A manipulator arm's pedestal has a sole plate, a roof plate 193.4 mm above it and an upright web between them. The web needs a stiffener across its rear end, to keep it from twisting when the slew cylinder pushes with up to 33 kN beside it.

Heights are from the sole's top face, and y is sideways from the web's middle, in mm.

- The cylinder is 55 mm in diameter, and its tail is 59 high. Its axis is at y = 70, height 163.4, and it must slide in from behind.
- A bracket for its pin has its top at 133.4 and reaches from the web to y = 92.
- A valve of 80 × 50 mm bolts to the rear face with two M8 × 20 screws through 8 mm of body, at y = -50 and 10, height 88.7.
- Salt water; 40 a year.

Twist is best stopped by a plate square to the web and welded to sole, roof and web. This one is laser-cut from 12.7 mm 6061-T6, which welds to the rest of the pedestal.

It can't be a plain rectangle, because the cylinder has to pass. From y = -70 to 36 it stands the full 193.4 mm and meets the roof. From there to y = 100 it stops at 133.4 mm, flush with the top of the pin bracket, which it also supports. The underside of the cylinder's tail is at 133.9 mm, so it slides over the step with just 0.5 mm to spare; beside the barrel there are 6.5 mm. The step's inner corner is rounded to 10 mm, so that no crack starts there.

The valve's screws enter 12 mm. Threads tapped through the 12.7 mm plate take that. But the hole at y = 10 comes out in front from y = 6 to 14, and the web, also 12.7 mm thick, has its side at y = 6.35, so a weld all along the web would run into the thread. Both holes are therefore drilled 6.8 mm and tapped M8 before welding, and the weld is left off that side of the web from height 75 to 103 mm, which keeps it about 10 mm from the thread. On the web's other side it runs the full height. The model shows the threads as plain 8 mm holes.

CAD program (build123d, mm):

```python
"""Base back. Stiffens the web against twist; the slew cylinder goes in over its step.

Here x is the brief's y, y = 0 is 118.7 mm above the sole's top face, and z runs forward from the rear face.
"""

import math
from build123d import *

UP = (0, 0, 1)
DOWN = (0, 0, -1)
ON_BASE = (Align.CENTER, Align.CENTER, Align.MIN)
PLATE = 12.7
LEAD_IN = 0.5
BUSH_FLANGE = 1.5
END_PLAY = 0.2  # each side
YAW_GAP = 60
KNUCKLE_Z = (-117, 73)
BASE_Z = (KNUCKLE_Z[0] - BUSH_FLANGE - END_PLAY, KNUCKLE_Z[1] + BUSH_FLANGE + END_PLAY)  # between the base's plates
SLEW_Z = BASE_Z[1] - YAW_GAP / 2
LOCK_VALVE_AT = (-20, -30)
LOCK_VALVE_SCREWS = (-30, 30)
LUG_TOP = SLEW_Z - YAW_GAP / 2


def hole(at, way, d, depth):
    with Locations(Plane(at, z_dir=way)):
        Cylinder(d / 2, depth, align=ON_BASE, mode=Mode.SUBTRACT)


def lead_in(at, way, d):
    with Locations(Plane(at, z_dir=way)):
        Cone(d / 2 + LEAD_IN, d / 2, LEAD_IN, align=ON_BASE, mode=Mode.SUBTRACT)


def pin_hole(at, way, d, depth):
    hole(at, way, d, depth)
    lead_in(at, way, d)


def outline(*corners):
    """A closed outline. A corner is (u, v), (u, v, radius) if rounded, or (u, v, radius, "hub") where it wraps a circle, anticlockwise."""
    def tangent(a, b):
        ra, rb = (c[2] if len(c) == 4 else 0 for c in (a, b))
        run = Vector(*b[:2]) - Vector(*a[:2])
        normal = run.normalized().rotate(Axis.Z, -math.degrees(math.acos((ra - rb) / run.length)))
        return Vector(*a[:2]) + normal * ra, Vector(*b[:2]) + normal * rb

    sides = [tangent(a, b) for a, b in zip(corners, corners[1:] + corners[:1])]
    with BuildSketch() as shape:
        with BuildLine():
            for k, (start, end) in enumerate(sides):
                if len(corners[k]) == 4:
                    TangentArc(sides[k - 1][1], start, tangent=sides[k - 1][1] - sides[k - 1][0])
                Line(start, end)
        make_face()
        for corner in corners:
            if len(corner) == 3:
                fillet(shape.vertices().sort_by_distance((*corner[:2], 0))[0], corner[2])
    return shape.sketch


def upward(sketch, z0, z1, mode=Mode.ADD):
    extrude(Plane.XY.offset(z0) * sketch, z1 - z0, dir=UP, mode=mode)


def plate(sketch, holes=(), thickness=PLATE, pins=()):
    with BuildPart() as part:
        upward(sketch, 0, thickness)
        for d in sorted({size for _, _, size in holes}):
            with Locations(*[(x, y) for x, y, size in holes if size == d]):
                Cylinder(d / 2, thickness, align=ON_BASE, mode=Mode.SUBTRACT)
        for x, y, d in pins:
            pin_hole((x, y, thickness), DOWN, d, thickness)
    return part.part


low, high = BASE_Z
shape = outline((-70, low), (100, low), (100, LUG_TOP), (36, LUG_TOP, 10), (36, high), (-70, high))

# The 8 mm holes are M8 threads, tapped before welding. Beside the one at x = 10 the web has no weld from 75 to 103 mm above the sole
result = plate(shape, [(LOCK_VALVE_AT[0] + x, LOCK_VALVE_AT[1], 8) for x in LOCK_VALVE_SCREWS])
```
